Design the vessel of a reusable laboratory bottle: 100 mL plus 20 mL of air, marked every 10 mL from 20 to 80. We need 300,000 a year. It sees 121 °C steam, then a cold bench, and must stand on a 10° slope. Room: 65 mm across, 112 mm high.

Heights are below the rim.
- **Cap:** GL45, 4 mm pitch; neck major 44.3–45.0, minor 41.6–42.3. Its thread reaches down to 16.8 and must release after 2.5 turns. Its skirt ends at 23, 48.6 mm inside. A plug seals at 2.4 in a 30 ±0.3 bore; its tip is 30.1 across. A 0.4 mm ridge presses on the rim at 35 diameter with up to 520 N.
- **Drip ring:** underside at 3.7, outside 38.8, bore 37.5 stretched 0.5 on diameter. Its internal bead, 37 across, lies 1.9–2.1 down and must catch.

Steam followed by a cold bench calls for borosilicate 3.3. At this volume it is blown in a split mould and annealed, so the inside corners are rounded and the body wall is an even 3.5 mm.

The neck thread, drawn plain at 45 mm but formed at 44.7, starts 6.8 mm below the rim, 10 mm above the end of the cap's thread: 2.5 turns. The bore's mouth is rounded 1.5 mm to guide the plug, leaving a flat from 33 to 37 mm diameter for the ridge. The 38 mm lip stretches the drip ring by 0.5 mm. Below it a groove 0.6 mm deep, with a 45° flank, takes the bead. At the groove the neck is 3.4 mm thick, and 520 N over 357 mm² is 1.5 MPa.

A 50 mm bead for carrying the hot bottle stays about 1.8 mm clear of the skirt. The foot is a ring of 50 stipples at 21.2 mm radius around a pushed-up base. Ticks are 0.2 mm ridges, 5.1 mm apart, so nothing notches the wall.

The model, in FreeCAD:

```python
"""Bottle. Heights run up from the tips of the stipples, at Z = 0; the rim, the brief's datum, is at Z = 98.8."""

import math

import FreeCAD as App
import Part
from FreeCAD import Vector

INCH = 25.4
BODY_R = 2.25 * INCH / 2
THREAD_D = 45
ROOT_D = 42
THREAD_R, ROOT_R = THREAD_D / 2, ROOT_D / 2
THREAD_TOP, THREAD_LONG, FLANK = 92, 12, 0.8  # on the neck
WALL, FLOOR, PUSH_UP = 3.5, 5, 4
ROOM_R = BODY_R - WALL
FOOT_R = 21.2  # the ring of stipples that it stands on
STIPPLES, STIPPLE_R, STIPPLE_HIGH = 50, 1.2, 0.25
HEEL_R, HEEL_Z = 24.8, 11.5
SHOULDER_Z = 54.5
CONE_R, CONE_Z = 24.5, 59
NECK_R, NECK_Z = 22.75, 66
BEAD_R, BEAD_Z = 25, 72.2
RIM_Z, BORE_R, MOUTH_ROUND = 98.8, 15, 1.5  # GL45 mouth: bore 30 +-0.3, sized by the plunger, and 24 clear under the rim
LIP_R, LIP_Z, SEAT_Z = 19, 97.4, 95.1  # the pouring ring sits between lip and seat
GROOVE, LIP_ROUND = 0.6, 0.5  # depth under the lip, with a flank of 45 degrees
TICKS, TICK_ML, FIRST_TICK_Z = 7, 10, 18.5
TICK_STEP = TICK_ML * 1000 / (math.pi * ROOM_R**2)
TICK_Z = [FIRST_TICK_Z + i * TICK_STEP for i in range(TICKS)]
TICK_LONG, TICK_SHORT = 10.5, 5
TICK_R, SPINE_R, TICK_HIGH = 0.35, 0.3, 0.2
LAND_R = 17.5
BOTTLE_OUTSIDE = [
    (0, PUSH_UP), (11, PUSH_UP, 15), (FOOT_R - 2, STIPPLE_HIGH, 5),  # pushed-up base
    (HEEL_R, STIPPLE_HIGH, 4), (BODY_R, HEEL_Z, 40),  # heel
    (BODY_R, SHOULDER_Z, 11), (CONE_R, CONE_Z, 4), (NECK_R, NECK_Z, 15),  # shoulder and neck
    (NECK_R, BEAD_Z - 2.5, 0.6), (BEAD_R, BEAD_Z - 1, 1.5), (BEAD_R, BEAD_Z + 1, 2), (ROOT_R, BEAD_Z + 3.5, 1.5),  # transfer bead
    (ROOT_R, THREAD_TOP - THREAD_LONG - FLANK, 0.6), (THREAD_R, THREAD_TOP - THREAD_LONG),
    (THREAD_R, THREAD_TOP), (ROOT_R, THREAD_TOP + FLANK, 0.6),  # GL45 thread
    (ROOT_R, SEAT_Z, LIP_ROUND), (LIP_R - GROOVE, SEAT_Z, LIP_ROUND), (LIP_R - GROOVE, LIP_Z - GROOVE, LIP_ROUND),  # seat and groove
    (LIP_R, LIP_Z, LIP_ROUND), (LIP_R, RIM_Z, LIP_ROUND), (0, RIM_Z),  # lip
]
BOTTLE_INSIDE = [
    (0, PUSH_UP + FLOOR), (12, PUSH_UP + FLOOR, 20), (ROOM_R - WALL, FLOOR - 2, 3), (ROOM_R, HEEL_Z + 5, 25),  # floor
    (ROOM_R, SHOULDER_Z - 1.5, 8), (CONE_R - WALL, CONE_Z - 1.5, 7), (NECK_R - WALL, NECK_Z, 20), (NECK_R - WALL, BEAD_Z - 1, 10),
    (BORE_R, BEAD_Z + 8, 15), (BORE_R, RIM_Z, MOUTH_ROUND),  # bore and rounded mouth
    (LAND_R, RIM_Z), (LAND_R, RIM_Z + 1), (0, RIM_Z + 1),
]


def turned(section):
    """The solid of a half section about Z."""
    points = [Vector(corner[0], 0, corner[1]) for corner in section]
    edges = []
    last = points[0]
    for i in range(1, len(section)):
        point = points[i]
        if len(section[i]) == 3:
            rounding = section[i][2]
            back = (points[i - 1] - point).normalize()
            ahead = (points[(i + 1) % len(points)] - point).normalize()
            half = back.getAngle(ahead) / 2
            tangent = rounding / math.tan(half)
            start = point + back * tangent
            end = point + ahead * tangent
            middle = point + (back + ahead).normalize() * (rounding / math.sin(half) - rounding)
            edges.append(Part.LineSegment(last, start).toShape())
            edges.append(Part.Arc(start, middle, end).toShape())
            last = end
        else:
            edges.append(Part.LineSegment(last, point).toShape())
            last = point
    edges.append(Part.LineSegment(last, points[0]).toShape())
    return Part.Face(Part.Wire(edges)).revolve(Vector(0, 0, 0), Vector(0, 0, 1), 360)


def graduation():
    """The ticks and their spine, as round ridges on the front wall."""
    ridge_r = BODY_R + TICK_HIGH - TICK_R
    spine = Part.makeCylinder(
        SPINE_R, TICK_Z[-1] - FIRST_TICK_Z + 2 * TICK_R, Vector(0, -ridge_r, FIRST_TICK_Z - TICK_R)
    )
    ticks = []
    for i, z in enumerate(TICK_Z):
        profile = Part.Face(Part.Wire(Part.makeCircle(TICK_R)))
        # upright, in the YZ plane
        profile.Placement = App.Placement(Vector(0, -ridge_r, z), App.Rotation(Vector(1, 1, 1), 120))
        arc = math.degrees(math.asin((TICK_SHORT if i % 2 else TICK_LONG) / BODY_R))
        ticks.append(profile.revolve(Vector(0, 0, 0), Vector(0, 0, 1), arc))
    return spine.fuse(ticks).removeSplitter()


bottle = turned(BOTTLE_OUTSIDE).cut(turned(BOTTLE_INSIDE)).removeSplitter()
bottle = bottle.fuse(graduation()).removeSplitter()

stipple = Part.makeSphere(STIPPLE_R, Vector(FOOT_R, 0, STIPPLE_R), Vector(1, 0, 0))
stipples = [
    stipple.rotated(Vector(0, 0, 0), Vector(0, 0, 1), i * 360 / STIPPLES) for i in range(STIPPLES)
]
bottle = bottle.fuse(stipples).removeSplitter()

result = bottle
Part.show(result)
```
